A robot's elbow carries two drives at the end of a 780 mm upper arm, so its mass counts. Datum: lift axis = y; roll axis along x at z = 165 mm.

- Lift reducer: 183 flange seated at y = 70 facing +y, pilot 150, twelve M8 on 166.
- Lift motor: 100 square, face y = −85, pilot 95, M6 on 115.
- Roll reducer: seat x = −185 facing −x, pilot 115, twelve M5 on 132.
- Roll motor: 80 square, 155 long, face x = −100, axis y = −15.5, z = 107, pilot 70, M6 on 90. It must come out rearward.
- Cable tube, 30 mm, on the roll axis in a 42 × 7 seal.
- Harness: a 40 mm sleeve enters through a flanged elbow at x = −22, y = −116, z = 172, on two M5 66 mm apart. Two brackets hold it, at (−167, −96, 108) and (−82, −116, 136), each on two M5 18 mm apart.
- Upper arm: its nearest pads over this part lie at y = 110.5.
- User's equipment: four M8 at x = −88 and −16, y = ±28, z = 293.
- Peak 1,500 N m about the lift axis; 270 N m static tilt at the roll seat.
- Both gearings run in grease; cables stay dry.
- 400 a year.

Two crossed drives and a cable room in one light piece call for a cored casting. A356 in sand suits 400 a year, with T6 treatment before machining.

Three separate rooms keep grease from cables: one behind the lift reducer, one for the roll gears, and a dry one for the roll motor and leads. A 16 mm bulkhead divides the last two and carries the motor's pilot and the tube's seal. The dry room's outer walls are about 7 to 8 mm.

The lift reducer is sunk 39 mm into a 210 mm barrel. The barrel ends at y = 109, 1.5 mm from the upper arm's pads, which keeps the overhang short. A rib props the roll collar on the barrel.

The rear opening, 126 × 147.5 mm, lets the 80 mm motor out. The lift motor sits outside on a square boss.

The pattern parts on y = 0. Seats have 3 to 5 mm of stock. The top pads for the user's M8 are cast 4.5 mm high at y = 0 and milled flat at z = 293: left as cast, their draft would drop them 0.7 mm from y = 0 to the holes, and a flat bracket would rock on the ridge. At the pads' ends the draft takes 1.2 mm of that stock and leaves 3.3.

The part in FreeCAD (millimetres):

```python
"""Elbow housing."""

import math
import FreeCAD as App
import Part
from FreeCAD import Vector

OFFSET = 165
DRAFT = 1.5
STOCK = 3
LEAD = 0.8
POINT, JIG_POINT = (0.5 / math.tan(math.radians(angle / 2)) for angle in (140, 118))  # the points of the mill's drills and of the jig's, in diameters
PITCH = {5: 0.8, 6: 1, 8: 1.25}
TAP_DRILL = {5: 4.2, 6: 5, 8: 6.8}
WAYS = {"+X": (1, 0, 0), "-X": (-1, 0, 0), "+Y": (0, 1, 0), "-Y": (0, -1, 0), "+Z": (0, 0, 1), "-Z": (0, 0, -1)}
XZ = App.Placement(Vector(0, 0, 0), App.Rotation(Vector(1, 0, 0), 90))


def plane(at, x_dir, z_dir):
    return App.Placement(at, App.Rotation(x_dir, z_dir.cross(x_dir), z_dir, "ZXY"))


def face(way, x=0, y=0, z=0):
    """The plane through a point that looks along one of the axes."""
    return plane(Vector(x, y, z), Vector(0, 1, 0) if "X" in way else Vector(1, 0, 0), Vector(*WAYS[way]))


def shift(on, x, y, z):
    """The plane moved in its own coordinates."""
    return on * App.Placement(Vector(x, y, z), App.Rotation())


def normal(on):
    return on.Rotation.multVec(Vector(0, 0, 1))


def polar(r, angle):
    return r * math.cos(math.radians(angle)), r * math.sin(math.radians(angle))


def circle(pcd, count, start=0):
    return [polar(pcd / 2, start + 360 * k / count) for k in range(count)]


def grid(xs, ys):
    return [(x, y) for x in xs for y in ys]


def rect(x0, x1, y0, y1, r=0):
    return [(x0, y0, r), (x1, y0, r), (x1, y1, r), (x0, y1, r)]


def square(side, r=0, x=0, y=0):
    return rect(x - side / 2, x + side / 2, y - side / 2, y + side / 2, r)


# AC servo motors: diameters of the pilot and of the bolt circle, thread, thickness of the flange
M100 = {"pilot": 95, "pcd": 115, "m": 6, "flange": 10}
M80 = {"pilot": 70, "pcd": 90, "m": 6, "flange": 8}
# cycloidal reducers: outer diameter, thickness of the flange, diameter of the back pilot
R3 = {"od": 183, "flange": 20, "back": 150}
R4 = {"od": 147, "flange": 11, "back": 115}
J4_MODULE, J4_PINION, J4_GEAR = 1.5, 25, 55
J4_CENTRES, J4_SWING = J4_MODULE * (J4_PINION + J4_GEAR) / 2, 15  # the motor lies under the roll axis, swung toward -y
BARREL_R, BARREL_NEAR, BARREL_FAR, J3_SEAT_Y = 105, -42, 109, 70
J3_BOSS, J3_MOTOR_Y = 108, -85
NECK_R, NECK_X, COLLAR_R, COLLAR_X, REAR_X = 86, -185, 114, -152, 130
BULKHEAD_X, J4_MOTOR_X, ELBOW_WALL = -118, -100, 7
HOUSING = [(-138, 108, 44, 275, 2.5, 2), (-105, 108, 41, 278, 2.6, 2.1), (-60, 102, 38, 280, 2.9, 2.3), (-20, 99, 38, 279, 3.2, 2.5), (40, 93, 40, 268, 3.6, 2.7), (90, 85, 42, 252, 4.4, 3), (130, 78, 43, 238, 5.2, 3.2)]
REAR_Z = 135
REAR_OPENING = [(-63, -75.5, 10), (63, -75.5, 10), (63, 72, 48), (-63, 72, 48)]
REAR_COVER_T = 3
REAR_LAND = [(-74.5, -87, 24), (0, -89), (74.5, -87, 24), (74.5, 90, 60), (0, 92), (-74.5, 90, 60)]
LUGS, LUG_TOP, LUG_HALF = (-88, -16), 293, 44
SIDE_Y, BRACKET_PADS, BRACKET_SLOPE, INLET, INLET_SLOPE = -116, [(-167, -96, 108), (-82, -116, 136)], 22, (-22, 172), -35
BRACKET_T = 3
SCALLOP_R, SCALLOP_Y = 95, -78  # the side is hollowed round the J3 motor
MARK_FLAT, MARK_FLAT_Y = 101, 54  # a flat under the barrel, for the plate that marks the zero
TUBE4_D = 30
SEAL4 = (30, 42, 7)
J3_SEAT, J3_MOTOR = face("+Y", y=J3_SEAT_Y), face("-Y", y=J3_MOTOR_Y)
J4_MOTOR_AT = (-polar(J4_CENTRES, J4_SWING)[1], OFFSET - polar(J4_CENTRES, J4_SWING)[0])
J4_SEAT, J4_MOTOR = face("-X", NECK_X, z=OFFSET), face("+X", J4_MOTOR_X, *J4_MOTOR_AT)
REAR_FACE = face("+X", REAR_X, z=REAR_Z)
BRACKET_SEATS = [plane(Vector(*at), Vector(polar(1, BRACKET_SLOPE)[1], 0, -polar(1, BRACKET_SLOPE)[0]), Vector(0, -1, 0)) for at in BRACKET_PADS]
INLET_SEAT = App.Placement(Vector(INLET[0], SIDE_Y, INLET[1]), App.Rotation(Vector(0, 1, 0), -INLET_SLOPE) * face("-Y").Rotation)
BARREL_ZERO = (98, 292, 4)  # radius, angle in the zero pose, diameter
GAUGE_PIN = 4


def corners(points):
    """For each corner (x, y) or (x, y, radius) of an outline: where it starts, its middle if it is an arc, and where it ends."""
    out = []
    for k, (x, y, *size) in enumerate(points):
        at, size = Vector(x, y, 0), size[0] if size else 0
        if not size:
            out.append((at, None, at))
            continue
        u, v = ((Vector(*points[j % len(points)][:2], 0) - at).normalize() for j in (k - 1, k + 1))
        half = u.getAngle(v) / 2
        back = size / math.tan(half)
        out.append((at + u * back, at + (u + v).normalize() * (size / math.sin(half) - size), at + v * back))
    return out


def wire(points, on):
    """An outline on a plane, its corners joined with straight lines."""
    clockwise = sum(a[0] * b[1] - a[1] * b[0] for a, b in zip(points, points[1:] + points[:1])) < 0
    runs = corners(points[::-1] if clockwise else points)
    edges = []
    for (start, middle, end), (following, _, _) in zip(runs, runs[1:] + runs[:1]):
        if middle:
            edges.append(Part.Arc(on.multVec(start), on.multVec(middle), on.multVec(end)).toShape())
        if (following - end).Length > 1e-5:
            edges.append(Part.LineSegment(on.multVec(end), on.multVec(following)).toShape())
    return Part.Wire(edges)


def inset(points, d):
    """A convex outline moved inward."""
    out = []
    for k, (x, y, *r) in enumerate(points):
        at = Vector(x, y, 0)
        u, v = ((Vector(*points[j % len(points)][:2], 0) - at).normalize() for j in (k - 1, k + 1))
        at = at + (u + v).normalize() * (d / math.sin(u.getAngle(v) / 2))
        out.append((at.x, at.y, r[0] - d if r and r[0] else 0))
    return out


def prism(points, on, height, draft=0):
    if draft:
        end = inset(points, height * math.tan(math.radians(draft)))
        return Part.makeLoft([wire(points, on), wire(end, shift(on, 0, 0, height))], True, True)
    return Part.Face(wire(points, on)).extrude(normal(on) * height)


def turn(profile, on):
    """Revolves an outline of (radius, height) about the plane's normal."""
    return Part.Face(wire(profile, on * XZ)).revolve(on.Base, normal(on), 360)


def rod(d, z0, z1, on):
    return Part.makeCylinder(d / 2, z1 - z0, on.Base + normal(on) * z0, normal(on))


def drafted(points, near, far, edge=0):
    """A body drawn from an (x, z) outline on the parting plane to y = near and y = far, with rounded ends."""
    halves = []
    if near < 0:
        halves.append(prism(points, face("-Y"), -near, DRAFT))
    if far > 0:
        halves.append(prism([(x, -z, *r) for x, z, *r in points], face("+Y"), far, DRAFT))
    body = halves[0].fuse(halves[1]) if len(halves) == 2 else halves[0]
    if edge:
        ends = [f for f in body.Faces if f.BoundBox.YLength < 0.01 and abs(f.CenterOfMass.y) > 1]
        body = body.makeFillet(edge, [e for f in ends for e in f.Edges])
    return body


def spline(points, start, end):
    """A cubic spline through points at parameters 0, 1, 2..., with its derivatives at both ends."""
    last = len(points) - 1
    diagonal = [2.0] + [4.0] * (last - 1) + [2.0]
    inner = [points[0] * 3 + start] + [p * 6 for p in points[1:-1]] + [points[-1] * 3 - end]
    for k in range(1, last + 1):
        inner[k] = inner[k] - inner[k - 1] * (1 / diagonal[k - 1])
        diagonal[k] -= 1 / diagonal[k - 1]
    inner[last] = inner[last] * (1 / diagonal[last])
    for k in range(last - 1, -1, -1):
        inner[k] = (inner[k] - inner[k + 1]) * (1 / diagonal[k])
    poles = [points[0], points[0] + start * (1 / 3)] + inner[1:-1] + [points[-1] - end * (1 / 3), points[-1]]
    curve = Part.BSplineCurve()
    curve.buildFromPolesMultsKnots(poles, [4] + [1] * (last - 1) + [4], [float(k) for k in range(last + 1)], False, 3)
    return curve.toShape()


def section(x, half, z0, z1, below, above):
    """A full oval across x that leans in from the parting plane y = 0."""
    edges, lean = [], math.tan(math.radians(DRAFT))
    for side in (1, -1):
        points = []
        for k in range(11):
            s, c = math.sin(k * math.pi / 10), math.cos(k * math.pi / 10)
            n = above if c > 0 else below
            r = (abs(s) ** n + abs(c) ** n) ** (-1 / n)
            points.append(Vector(x, side * half * r * s, (z0 + z1) / 2 + ((z1 - z0) / 2 - lean * half * r * s) * r * c))
        edges.append(spline(points, Vector(0, side, -lean) * (0.3 * half), Vector(0, -side, -lean) * (0.3 * half)))
    return Part.Wire(edges)


def oval_body(rows):
    return Part.makeLoft([section(*row) for row in rows], True, False, False, 8)


def drill(on, points, profile):
    return [turn(profile, shift(on, x, y, 0)) for x, y in points]


def tapped(on, points, d, depth, point=POINT):
    core, drilled = TAP_DRILL[d], depth + 2 * PITCH[d]
    return drill(on, points, [(0, 1), (d / 2, 1), (d / 2, -depth), (core / 2, -depth), (core / 2, -drilled), (0, -drilled - point * core)])


def bolts(on, points, m, length, grip):
    """Tapped holes for screws across a joint face, which looks toward their heads; grip: from there to under the heads."""
    return tapped(on, points, m, math.ceil(length - grip + 1.6 * PITCH[m]))


def zero_hole(on, depth):
    """on: the face, at the joint's axis."""
    r, at, d = BARREL_ZERO
    u, v = polar(r, at)
    relief = d / 2 - 0.1
    return drill(on, [(u, -v)], [(0, 1), (d / 2, 1), (d / 2, -depth), (relief, -depth), (relief, -depth - 1), (0, -depth - 1 - POINT * 2 * relief)])


def gauge_hole(x, z, depth):
    r = GAUGE_PIN / 2
    return drill(face("+Z", x, z=z), [(0, 0)], [(0, 1), (r, 1), (r, -depth), (0, -depth - JIG_POINT * GAUGE_PIN)])


def rim_port(centre, r, way, run_on):
    """A grease port, M10 x 1; the tap drill goes on as a grease way."""
    on = App.Placement(centre + way * r, App.Rotation(Vector(0, 0, 1), way))
    return drill(on, [(0, 0)], [(0, 1), (5, 1), (5, -9), (4.5, -9), (4.5, -run_on), (0, -run_on - JIG_POINT * 9)])


def bore(on, steps):
    """A stepped bore in a face: (diameter, depth) from the mouth inward, each step with a lead-in."""
    profile, top = [(0, STOCK), (steps[0][0] / 2 + LEAD, STOCK)], 0
    for d, depth in steps:
        profile += [(d / 2 + LEAD, -top), (d / 2, -top - LEAD), (d / 2, -depth)]
        top = depth
    return turn(profile + [(0, -top)], on)


def skim(on, d, height=2 * STOCK + 2):
    """Takes the stock off a face, within a circle or an outline."""
    if isinstance(d, list):
        return prism(d, on, height)
    return rod(d, 0, height, on)


J4_AXIS, J4_PAD = face("+X", z=OFFSET), 74


def elbow_barrel():
    """The barrel and the J3 motor's boss, with a fillet where they meet."""
    lean = math.tan(math.radians(1.1))
    barrel = turn([(0, BARREL_NEAR), (BARREL_R + BARREL_NEAR * lean, BARREL_NEAR, 10), (BARREL_R, 0), (BARREL_R - (BARREL_FAR + STOCK) * lean, BARREL_FAR + STOCK), (0, BARREL_FAR + STOCK)], face("+Y"))
    joined = barrel.fuse(drafted(square(J3_BOSS + 4, 8), J3_MOTOR_Y - STOCK, 0))
    return joined.makeFillet(6, [e for e in joined.Edges if abs(e.CenterOfMass.y - BARREL_NEAR) < 0.01 and e.Length < J3_BOSS + 4])


def elbow_body():
    casting = oval_body(HOUSING)
    casting = casting.common(drafted(rect(NECK_X, REAR_X - 5, -200, 400), -150, 150))
    casting = casting.cut(Part.makeCone(SCALLOP_R, SCALLOP_R + 40 * math.tan(math.radians(5)), 40, Vector(0, SCALLOP_Y, 0), Vector(0, -1, 0)))
    bodies = [
        prism(REAR_LAND, shift(REAR_FACE, 0, 0, -12), 20),
        turn([(0, NECK_X - 10), (NECK_R, NECK_X - 10), (NECK_R, COLLAR_X, 4), (COLLAR_R, COLLAR_X + 10, 5), (COLLAR_R, -114, 6), (100, -104), (0, -104)], J4_AXIS),
        elbow_barrel(),
        drafted([(-90, 20), (-146, 24, 5), (-128, 70, 5), (-80, 70)], 0, 100, 3),  # a rib that props the collar on the barrel
    ]
    for x in LUGS:  # pads for a valve or wire feeder
        bodies.append(drafted(rect(x - 17, x + 17, 250, LUG_TOP + STOCK + 1.5, 5), -LUG_HALF, LUG_HALF, 3))  # 1.5 makes up for the draft
    for seat in BRACKET_SEATS:
        bodies.append(prism(rect(-13, 13, -17, 17, 11), shift(seat, 0, 0, -62), 62 + STOCK, DRAFT))
    bodies.append(prism(rect(-31, 31, -44, 44, 24), shift(INLET_SEAT, 0, 0, -50), 50 + STOCK, DRAFT))
    for body in bodies:
        casting = casting.fuse(body)
    casting = casting.cut(prism(rect(-200, -100, 110, 240), face("-Y", y=150), 150 - BARREL_FAR + 0.5))  # the collar clears the upper arm
    return casting.common(drafted(rect(NECK_X - 5, REAR_X + 5, -200, 400), -150, 150))


def elbow_room():
    wall = ELBOW_WALL
    # the dry room, for the J4 motor and the cables
    core = oval_body([(x, half - wall - 1, z0 + wall, z1 - wall - 1, below, above) for x, half, z0, z1, below, above in HOUSING])
    core = core.common(prism(square(400, 0, 0, OFFSET), face("+X", J4_MOTOR_X - 2), REAR_X - 12 - J4_MOTOR_X))
    core = core.cut(rod(2 * (SCALLOP_R + wall + 1), -wall, 40, face("-Y", y=SCALLOP_Y)))
    r = BARREL_R - wall - 1
    core = core.fuse(turn([(0, BARREL_NEAR + wall), (r, BARREL_NEAR + wall, 5), (r, 32, 5), (r - 5, 32), (r - 5, 40), (0, 40)], face("+Y")))
    core = core.cut(turn([(0, -60), (56, -60), (56, 32, 4), (BARREL_R - 4, 32, 6), (BARREL_R - 4, 120), (0, 120)], face("+Y")))
    core = core.cut(prism(square(J4_PAD, 7), shift(J4_MOTOR, 0, 0, -3), STOCK + 3))  # the motor's pad
    core = core.fuse(prism(REAR_OPENING, shift(REAR_FACE, 0, 0, -20), 60))
    core = core.fuse(rod(42, -50, 30, INLET_SEAT))
    # the J4 gear chamber
    roll = turn([(0, NECK_X - 40), (54.5, NECK_X - 40), (54.5, -144), (92, -144, 4), (102, -134, 4), (102, BULKHEAD_X, 4), (0, BULKHEAD_X)], J4_AXIS)
    roll = roll.fuse(rod(M80["pilot"] - 6, -25, 20, J4_MOTOR))
    # the J3 grease chamber
    lift = turn([(0, J3_MOTOR_Y - 30), (44, J3_MOTOR_Y - 30), (44, J3_MOTOR_Y + 6), (49, J3_MOTOR_Y + 6, 2), (49, 38, 6), (72, 38, 4), (72, J3_SEAT_Y + STOCK), (90, J3_SEAT_Y + STOCK), (90, BARREL_FAR + 35), (0, BARREL_FAR + 35)], face("+Y"))
    return [core, roll, lift]


BARREL_FACE = face("+Y", y=BARREL_FAR)
MARK_SEAT = face("-Z", 0, MARK_FLAT_Y, -MARK_FLAT)

housing = elbow_body().cut(elbow_room())
for tool in [
    skim(J4_SEAT, 2 * NECK_R + 10),
    skim(REAR_FACE, square(260)),
    skim(BARREL_FACE, 2 * BARREL_R + 4),
    skim(J3_MOTOR, square(J3_BOSS + 8, 10)),
    skim(face("-Y", y=SIDE_Y), rect(-130, 40, 80, 240)),
    skim(BRACKET_SEATS[0], rect(-13, 13, -17, 17, 11), STOCK + 1),
    skim(J4_MOTOR, square(J4_PAD + 1, 5), STOCK + 1),
    skim(MARK_SEAT, rect(-40, 40, MARK_FLAT_Y - BARREL_FAR - 1, 0)),
    skim(face("+Z", z=LUG_TOP), rect(-110, 6, -50, 50)),  # both of the user's pads
    bore(BARREL_FACE, [(R3["od"] + 3, BARREL_FAR - J3_SEAT_Y), (R3["back"], BARREL_FAR - J3_SEAT_Y + 25)]),
    bore(J3_MOTOR, [(M100["pilot"], 7)]),
    bore(J4_MOTOR, [(M80["pilot"], J4_MOTOR_X - BULKHEAD_X + 1)]),
    bore(J4_SEAT, [(R4["back"], 42)]),
    bore(face("-X", BULKHEAD_X, z=OFFSET), [(SEAL4[1], SEAL4[2] + 0.5), (TUBE4_D + 4, J4_MOTOR_X - BULKHEAD_X + STOCK + 1)]),
]:
    housing = housing.cut(tool)

holes = bolts(J3_SEAT, circle(166, 12, 15), 8, 35, R3["flange"])
holes += bolts(J3_MOTOR, circle(M100["pcd"], 4, 45), M100["m"], 25, M100["flange"])
holes += bolts(J4_SEAT, circle(132, 12), 5, 20, R4["flange"])
holes += bolts(J4_MOTOR, circle(M80["pcd"], 4, 45), M80["m"], 16, M80["flange"])
holes += bolts(REAR_FACE, [*grid((-69, 69), (-45, 20)), *grid((-38, 38), [75]), *grid((-28, 28), [-81.5])], 5, 10, REAR_COVER_T)
holes += bolts(INLET_SEAT, grid([0], (-33, 33)), 5, 12, 5)
for seat in BRACKET_SEATS:
    holes += bolts(seat, grid([0], (-9, 9)), 5, 10, BRACKET_T)
holes += tapped(face("+Z", z=LUG_TOP), grid(LUGS, (-28, 28)), 8, 10)
holes += tapped(MARK_SEAT, grid((-7, 7), [-8]), 5, 8, JIG_POINT)
holes += zero_hole(BARREL_FACE, 10)
holes += gauge_hole(NECK_X + 9, OFFSET + NECK_R, 8)
holes += rim_port(Vector(0, 43, 0), BARREL_R, Vector(1, 0, 0), 38)
holes += rim_port(Vector(-128, 0, OFFSET), COLLAR_R, Vector(0, *polar(1, 65)), 20)
housing = housing.cut(holes)

result = housing
Part.show(result)
```
